Between a vacuum pump's cylinder and its inlet flange sits a housing for the non-return valve, 1,500 a year, under vacuum inside and warm outside. Heights are from the cylinder's pad, which has two 20 mm suction holes 16.5 mm either side of the axis and four M6 threads on a 58 mm square; the flange, 75 mm square with a 42 mm port, starts at 30 mm, with a mesh disc 49.6 mm across and 1 mm thick held beneath it, and an O-ring of 3 mm cord and 61 mm mean diameter seals each joint. The valve disc, 40 mm across and faced with rubber, seals upward at 24 mm and drops 7 mm to open, and when the pump stops, air presses it shut with at most 0.1 MPa × 1,257 mm² = 126 N.

The housing gives the disc a seat, room to drop and a clear way to both suction holes. It is gravity die cast in aluminium with 2° draft, then milled from both ends where it seals.

- **Chamber.** 54 mm wide and 24 mm deep. The suction holes reach 26.5 mm from the axis, so it just takes them in. Round the disc it leaves 1,034 mm², more than the 628 mm² of the two holes.
- **Seat.** The throat is 34 mm, so the disc overlaps it by 3 mm all round. The ledge is 5 mm thick under the mesh. Its 10 mm overhang sees about 3 MPa: 126 / (π × 34) × 10 × 6 / 5².
- **Grooves.** 2.3 mm deep, which squeezes the 3 mm cord by 23%. Only 1.5 mm of metal parts the lower groove from the chamber, so the chamber cannot grow.
- **Top.** A recess 50 mm wide and 1 mm deep holds the mesh flush.
- **Screws.** Four 6.6 mm holes pass outside the grooves.

CAD program (CadQuery, mm):

```python
"""Inlet housing."""

import math

import cadquery as cq

GROOVE_W = 4
GROOVE_DEPTH = 2.3
DIE_DRAFT = 2
DIE_STOCK = 1.5
INLET_W = 75
INLET_R = 6
INLET_BOLTS = 58
HOUSING_H, CHAMBER_H, INLET_RING, THROAT = 30, 24, 61, 34
CHAMBER_D = 54
SCREEN_SEAT_D, SCREEN_SEAT_DEPTH = 50, 1
HOUSING_BOLT_D = 6.6

# The drafted outline where the die stock is faced off the bottom
inset = DIE_STOCK * math.tan(math.radians(DIE_DRAFT))
side = INLET_W + 2 - 2 * inset
outline = cq.Sketch().rect(side, side).vertices().fillet(INLET_R + 1 - inset)

housing = (
    cq.Workplane("XY")
    .placeSketch(outline)
    .extrude(HOUSING_H, taper=DIE_DRAFT)
    .faces("<Z")
    .workplane(origin=(0, 0, 0))
    .hole(CHAMBER_D, CHAMBER_H)
    .faces(">Z")
    .workplane(origin=(0, 0, HOUSING_H))
    .cboreHole(THROAT, SCREEN_SEAT_D, SCREEN_SEAT_DEPTH)
    .faces(">Z")
    .workplane(origin=(0, 0, HOUSING_H))
    .rect(INLET_BOLTS, INLET_BOLTS, forConstruction=True)
    .vertices()
    .hole(HOUSING_BOLT_D)
)

ring_groove = (
    cq.Workplane("XY")
    .circle((INLET_RING + GROOVE_W) / 2)
    .circle((INLET_RING - GROOVE_W) / 2)
    .extrude(GROOVE_DEPTH)
)

result = housing.cut(ring_groove).cut(
    ring_groove.translate((0, 0, HOUSING_H - GROOVE_DEPTH))
)
```
